- Job: gives thread to the three M5 screws that clamp protective conductors on the earth bar of a switch cabinet.
- The bar is brass, 13 wide and 2 thick, and rises in a hump. Inside, the hump is 40 long and 10 high, with bends of 1.6 inside radius under its top.
- Three clear holes of 5.5 lie on the hump's centre line, one in the middle and one 12.5 to each side.
- The screws are M5 x 8, put in from above and tightened to 2 N m, often by installers who redo them.
- Under the hump lies a painted steel plate, which the screws' tips must not touch.
- Nothing may stand out beside the bar.
- Dry indoor air. 3,000 a year.

Tightening to 2 N m pulls an M5 screw with about 2 kN. The bar's own 2 mm of brass would offer two and a half turns of thread, too little for screws that are redone. So the thread goes into a separate strip of mild steel, 5 mm thick, with six turns.

One strip for all three screws beats loose nuts: as soon as a second screw is in, nothing can turn. It is 36 mm long, since the bends leave 36.8 mm of flat under the hump, and 11 mm wide, inside the bar's 13. That leaves 3 mm of steel beside every thread. Against the bar's underside, an M5 x 8 screw comes out 1 mm below the strip and stays 4 mm off the plate.

The outline is laser cut with corners of 2 mm radius. The holes are drilled and tapped in a jig, and the strip is zinc plated against rust.

CAD program (FreeCAD, mm):

```python
"""Nut strip. Lies under the earth bar and takes its three terminal screws."""

import FreeCAD as App
import Part
from FreeCAD import Vector

BAR_PITCH = 12.5
NUT_STRIP = (11, 36, 5)

strip = Part.makeBox(*NUT_STRIP, Vector(-NUT_STRIP[0] / 2, -NUT_STRIP[1] / 2, 0))
uprights = [e for e in strip.Edges if e.BoundBox.ZLength > NUT_STRIP[2] / 2]
strip = strip.makeFillet(2, uprights)

for y in (-BAR_PITCH, 0, BAR_PITCH):
    strip = strip.cut(Part.makeCylinder(5 / 2, NUT_STRIP[2] + 2, Vector(0, y, -1)))  # M5

result = strip
Part.show(result)
```
